On top of a folding propeller, this part ties the upper ends of the two blade pins together. It rests on a hub block, 30.8 × 5.8 mm, whose top is the datum. The pins, 6 mm across, lie at ±24.5 mm on the centre line and stand 4.1 mm above the datum; each pushes outward with 1 kN at 6,200 rpm. Two M3 × 25 button-head screws at ±12.5 mm pass through, then through 16.3 mm of hub into the motor, where they need at least 5 mm of thread. A countersunk M3 screw on the axis holds the part to the hub. Nothing should stand up to catch a hand or a strap. It works in rain and spray, and 6,000 are made a year.

With 1 kN at each end, this is a short tie bar that spins, so it should be strong and symmetrical. I mill it from 7075-T6 flat bar, then tumble and anodise it.

It is 64 × 15 mm and 5 mm thick. Only the lower 3.2 mm has the full width; above that a crown of 59 × 10.5 mm saves mass. At a pin about 40 mm² remains, which gives 25 MPa.

The pin holes are blind, 4.2 mm deep, so 0.8 mm of metal covers each pin and keeps it from working upward. At 6.04 mm they slide over the pins, and the plate comes off without a press.

The outer screws' heads sink 2 mm into counterbores, which hides their 1.65 mm height and leaves 5.7 mm of thread in the motor. The middle screw is countersunk flush. The crown's top edge has a 0.8 mm chamfer.

The model, in CadQuery:

```python
"""Propeller plate."""

import cadquery as cq

PROP_SCREW, PIVOT_OUT, PIVOT_D = 12.5, 24.5, 6
HUB_L = 64
HUB_W = 15
CAP_PLATE_T, CAP_STEP, CAP_CROWN, HUB_SCREW_HEAD = 5, 3.2, (59, 10.5), 6.72
PIVOT_RISE, PIVOT_PLAY = 4.1, 0.04  # each pin is pressed into the hub and stands this high in the plate; less its chamfers it bears on 2.9 there and on 2 to 3 in the hub: 85 MPa at most
PIVOT_PLATE_DEEP = PIVOT_RISE + 0.1
PROP_SCREW_SINK = 2

PIVOT_PINS, PROP_SCREWS = [(PIVOT_OUT, 0), (-PIVOT_OUT, 0)], [(PROP_SCREW, 0), (-PROP_SCREW, 0)]

plate = (
    cq.Workplane("XY")
    .slot2D(HUB_L, HUB_W)
    .extrude(CAP_STEP)
    .faces(">Z")
    .workplane(origin=(0, 0, 0))
    .slot2D(*CAP_CROWN)
    .extrude(CAP_PLATE_T - CAP_STEP)
    .faces(">Z")
    .edges()
    .chamfer(0.8)
)
plate = (
    plate.faces(">Z")
    .workplane(origin=(0, 0, 0))
    .pushPoints(PROP_SCREWS)
    .cboreHole(2 * 1.6, 2 * 3, PROP_SCREW_SINK)
)
plate = (
    plate.faces(">Z")
    .workplane(origin=(0, 0, 0))
    .cskHole(2 * 1.6, HUB_SCREW_HEAD, 90)
)
plate = (
    plate.faces("<Z")
    .workplane(origin=(0, 0, 0))
    .pushPoints(PIVOT_PINS)
    .hole(PIVOT_D + PIVOT_PLAY, PIVOT_PLATE_DEEP)
)

result = plate
```
